- Two of these end the swing of a robot's shoulder; 800 a year.
- A steel lug under the arm runs in a curved track, 80 mm from the shoulder's axis, and hits one at each end.
- Datum: the top of the aluminium plate that holds them. The pocket is 21 mm across and 13 mm deep. The track is 8 mm deep and ends at the pocket, so the plate backs the side away from the lug.
- The lug reaches from 7.5 mm below the plate's top to the arm, 6 mm above it. A pointer on the arm passes over at 3.5 mm.
- Must bear 3.8 kN, the drive's peak, without harm.
- In a runaway it should take about 300 J within 8 mm, and then be replaced.

This is a fuse, so it has to be softer than the lug and deform a long way without breaking. Mild steel S235, left soft, does that. As a plain ring it is turned, drilled and parted off bar, then zinc plated.

The outside is 21.06 mm, a 0.06 mm press fit in the pocket, with a 0.5 mm lead-in below. The 9 mm bore gives the wall somewhere to go, but not for all 8 mm of crush. By then the lug has swept about 113 mm² of the ring's plan, and the bore has only 64 mm². At the lug's height it is full after about 5 mm; from there the steel has to swell up and down, and the force climbs.

The wall is then 6 mm. A free ring of this section, 9.5 mm high, starts to collapse at about 8 × 235 × 9.5 × 6² / 4 / 15 = 10.7 kN, well over 3.8. The pocket's backing raises that. The runaway asks for 300 / 0.008 = 38 kN on average, which is to be tested.

At 15 mm high it stands 2 mm above the plate. The lug meets 9.5 mm of it, and the pointer clears it by 1.5 mm.

The model, in build123d:

```python
"""Crush ring; z = 0 is its lower end, on the pocket's floor, 13 mm below the plate's top."""

from build123d import *

PRESS = 0.06
LEAD_IN = 0.5
CRUSH_D = 21
CRUSH_BORE = 9
CRUSH_H = 15


def turned(profile, mode=Mode.ADD):
    """Revolves a half section of (diameter, z) corners about z."""
    with BuildSketch(Plane.XZ) as half:
        Polygon(*[(d / 2, z) for d, z in profile], align=None)
    revolve(half.sketch, Axis.Z, mode=mode)


def pressed_ring_profile(d, bore_d, height):
    """Tight in a bore of d, with a lead-in below."""
    d, c = d + PRESS, LEAD_IN
    return [(bore_d, 0), (d - 2 * c, 0), (d, c), (d, height), (bore_d, height)]


with BuildPart() as crush:
    turned(pressed_ring_profile(CRUSH_D, CRUSH_BORE, CRUSH_H))

result = crush.part
```
